At the wrist of a palletizing robot the gripper's air and signal lines plug in. A housing is needed that carries the two connectors and shields the lines behind them.

Datum: the upper of two posts, seen from outside, x to the right and y up.

- The posts end in M6 threads, at (0, 0) and (42, −106) mm. Their ends lie in one plane, 64 mm in front of the wrist's wall.
- To the right there is room up to x = 65 mm.
- Connectors: an M20 air bulkhead with 24 mm hexagons, reaching 22 mm inside, and an M16 socket with 20 mm hexagons, reaching 14 mm inside. Both face up, and a spanner must reach each.
- The lines arrive from below.
- A snagged hose may pull upward with 100 N.
- It comes off from the front. One per robot, 400 a year.

Lines from below and connectors on top suggest a hood that is open at the bottom and the back. I cut one blank from 1.52 mm DC01 by laser and fold three flaps back from the front: both sides and the top. There is no welding, and the open corners leave the press brake its room.

The front is about 118 mm wide and 173 high, so it ends 59 mm to the right of the upper post. The flaps reach 58 mm back and stop 6 mm short of the wall, so the hood rests on its posts alone.

The top flap has holes of 20.5 and 16.5 mm, 46 mm apart. Between the hexagons' corners that leaves about 20 mm for a spanner.

A 100 N pull acts about 30 mm from the flap's bend. Over 108 mm of width that makes 72 MPa, which the thin sheet bears. Two 6.6 mm holes in the front take the M6 screws.

CAD program (OpenSCAD, mm):

```openscad
/*
Junction box.

The origin lies 40 mm below the upper post, in the plane of the posts' ends: x to the right, y up, z out from the wall.
*/

$fn = 96;
eps = 0.01;

THIN_SHEET = 1.52;
CLEARANCE_M6 = 6.6;
BULKHEAD = 20;
USER_SOCKET = 16;
HOOD_SIZE = [116, 172];
HOOD_DEEP = 60;
HOOD_POSTS = [[0, 40], [42, -66]];
HOOD_AIR = -24;  // along its top
HOOD_SOCKET = 22;

HOOD_FLAP = HOOD_SIZE[0] - 8;  // the top flap, between the sides

half = HOOD_SIZE[0] / 2;
top = HOOD_SIZE[1] / 2;
mid = THIN_SHEET / 2;
skirt = 2 - HOOD_DEEP;

function reversed(points) = [for (i = [len(points) - 1 : -1 : 0]) points[i]];

// A quarter turn of a bend, from its top to its side; x is the middle of the side's sheet.
function bend(x, r) = [
    for (i = [0 : $fn / 4])
        let (a = 90 - 360 * i / $fn)
        [x - 1.5 * THIN_SHEET + r * cos(a), -THIN_SHEET + r * sin(a)]
];

// The outline of a side: down its outer face and back up its inner face.
function side(x) = concat(
    bend(x, 2 * THIN_SHEET),
    [[x + mid, skirt], [x - mid, skirt]],
    reversed(bend(x, THIN_SHEET))
);

// A bent strip, wide along y, with its outline in x and z.
module strip(outline, wide) {
    rotate([90, 0, 0])
        linear_extrude(height = wide, center = true)
            polygon(outline);
}

module box() {
    difference() {
        union() {
            translate([0, -2, 0])
                strip(
                    concat(side(half), [for (p = reversed(side(half))) [-p[0], p[1]]]),
                    HOOD_SIZE[1] - 4
                );
            rotate([0, 0, 90])
                strip(
                    concat(side(top), [[top - 10, 0], [top - 10, THIN_SHEET]]),
                    HOOD_FLAP
                );
        }
        for (hole = [[HOOD_AIR, BULKHEAD], [HOOD_SOCKET, USER_SOCKET]])
            translate([hole[0], top, -HOOD_DEEP / 2])
                rotate([90, 0, 0])
                    cylinder(d = hole[1] + 0.5, h = 10, center = true);
        for (post = HOOD_POSTS)
            translate([post[0], post[1], 0])
                cylinder(d = CLEARANCE_M6, h = 4 * THIN_SHEET + eps, center = true);
    }
}

box();
```
